The fixed ring of a small planetary gearbox is also the middle of its housing, open to splashes outside. Heights are from its motor-side end.

An adapter's spigot, 19.395 mm in diameter, enters up to 4 mm, with a 0.3 mm thrust plate of 19.2 mm diameter on it. Three planets run from 4.4 to 9.4 mm: 28 teeth, module 0.3, 20°, shift −0.7, tips 8.58 mm, on a 5.25 mm radius round a 7-tooth sun. They need 0.012 mm of backlash here, and their own teeth are already 0.018 mm thin. A carrier of 17.5 mm diameter turns from 9.8 to 12.6 mm. A front flange's 19.395 mm spigot fills 13 to 15 mm, where the flange begins. The ring is pushed over the planets with its flange end first.

Both neighbours are 28 mm round. Four M2.5 screws pass through on a 23.7 mm circle, from 67.5°. At 0° on that circle a 2 mm pin enters 2.5 mm from each end. The ring holds back 0.58 N m. Both spigots must be true to the teeth. 4,000 a year.

Ring teeth follow from sun and planets: 7 + 2 × 28 = 63. As the planets are 0.018 mm thin and only 0.012 mm of backlash is wanted, the tooth spaces are cut 0.006 mm narrow.

The blank is turned from 42CrMo4, 28 mm outside and 15 mm long. Its bore and both seats are cut in one chucking, the seats to 19.3 mm, which leaves 0.1 mm to grind. The teeth are broached over 5.6 mm, from 4.4 to 10 mm. Their roots reach 19.23 mm, inside the seats, so the broach passes without touching them. The tips are at 18.3 mm, which clears the carrier by 0.4 mm all round. They are chamfered at the flange end, where the planets enter.

The teeth are hardened, and the seats are then ground to 19.4 mm on an arbor that grips the teeth, so both spigots are true to them. Nickel plating protects the outside. The bore is plugged at both ends for it: even 0.005 mm of nickel would take 0.01 mm off the seats, where the spigots have 0.005 mm of play, and 0.01 mm of the 0.012 mm of backlash.

The 2.7 mm screw holes leave 0.8 mm of wall to the rim and to the seats. The pin hole is 2.1 mm, an easy fit, since the pins only set the angle.

The part in CadQuery (millimetres):

```python
"""Ring gear."""

from math import acos, cos, degrees, pi, radians, sin, tan
import cadquery as cq

FRAME = 28
RING_H = 15
SPRING_PIN_PLAY = 0.1
LEAD_IN = 0.3
EDGE = 0.15
M25_CLEAR = 2.7
MODULE = 0.3
PRESSURE_ANGLE, SHIFT = 20, 0.7  # the shift frees the sun of undercut and keeps the contact off its base circle
SUN_TEETH = 7
PLANET_TEETH = 28
RING_TEETH = SUN_TEETH + 2 * PLANET_TEETH
SUN_BACKLASH, RING_BACKLASH = 0.018, 0.012  # in each mesh; with the bushes' play, under 15 arcmin at the output
RING_TIP_D, RING_TEETH_Z = 18.3, (4.4, 10)
RING_BORE = 19.4  # at each end, for the spigots of flange and adapter
HOUSING_WALL = 0.8
HOUSING_CIRCLE = FRAME - 2 * HOUSING_WALL - M25_CLEAR
HOUSING_ANGLE = 67.5
HOUSING_PIN_D = 2


def polar(radius, angle):
    return radius * cos(radians(angle)), radius * sin(radians(angle))


HOUSING_SCREWS = [polar(HOUSING_CIRCLE / 2, HOUSING_ANGLE + 90 * k) for k in range(4)]
HOUSING_PIN = (HOUSING_CIRCLE / 2, 0)


def gear_outline(teeth, shift, root_d, tip_d, thinner, first=0):
    """Involute spur teeth, the first one at the angle first, with one arc to a flank; the root lies outside the base circle."""
    angle = radians(PRESSURE_ANGLE)
    base = MODULE * teeth / 2 * cos(angle)
    root, tip = root_d / 2, tip_d / 2
    middle = root + (tip - root) * 0.5 ** 1.2

    def flank(radius, side, centre):
        roll = acos(base / radius)
        half = (pi / 2 + 2 * shift * tan(angle) - thinner / MODULE) / teeth + tan(angle) - angle - tan(roll) + roll
        return polar(radius, centre + side * degrees(half))

    outline = cq.Workplane("XY").moveTo(*flank(root, -1, first))
    for k in range(teeth):
        here, ahead = first + k * 360 / teeth, first + (k + 1) * 360 / teeth
        outline = (
            outline
            .threePointArc(flank(middle, -1, here), flank(tip, -1, here))
            .threePointArc(polar(tip, here), flank(tip, 1, here))
            .threePointArc(flank(middle, 1, here), flank(root, 1, here))
            .threePointArc(polar(root, (here + ahead) / 2), flank(root, -1, ahead))
        )
    return outline.close()


def ring_teeth():
    """The toothed opening of the ring gear, which has a tooth on +x."""
    return gear_outline(RING_TEETH, -SHIFT, RING_TIP_D, MODULE * (RING_TEETH + 2.5 - 2 * SHIFT),
                        SUN_BACKLASH - RING_BACKLASH, first=180)


low, high = RING_TEETH_Z
blank = RING_TIP_D - 2 * LEAD_IN
outer, bore, inner = FRAME / 2, RING_BORE / 2, blank / 2

ring = (
    cq.Workplane("XZ")
    .polyline([
        (bore + LEAD_IN, 0),
        (outer - EDGE, 0),
        (outer, EDGE),
        (outer, RING_H - EDGE),
        (outer - EDGE, RING_H),
        (bore + LEAD_IN, RING_H),
        (bore, RING_H - LEAD_IN),
        (bore, high),
        (inner + 2 * LEAD_IN, high),
        (inner, high - 2 * LEAD_IN),
        (inner, low),
        (bore, low),
        (bore, LEAD_IN),
    ])
    .close()
    .revolve(360, (0, 0, 0), (0, 1, 0))
)
screws = cq.Workplane("XY").pushPoints(HOUSING_SCREWS).circle(M25_CLEAR / 2).extrude(RING_H)
pin = cq.Workplane("XY").moveTo(*HOUSING_PIN).circle((HOUSING_PIN_D + SPRING_PIN_PLAY) / 2).extrude(RING_H)

result = ring.cut(screws).cut(pin).cut(ring_teeth().extrude(RING_H))
```
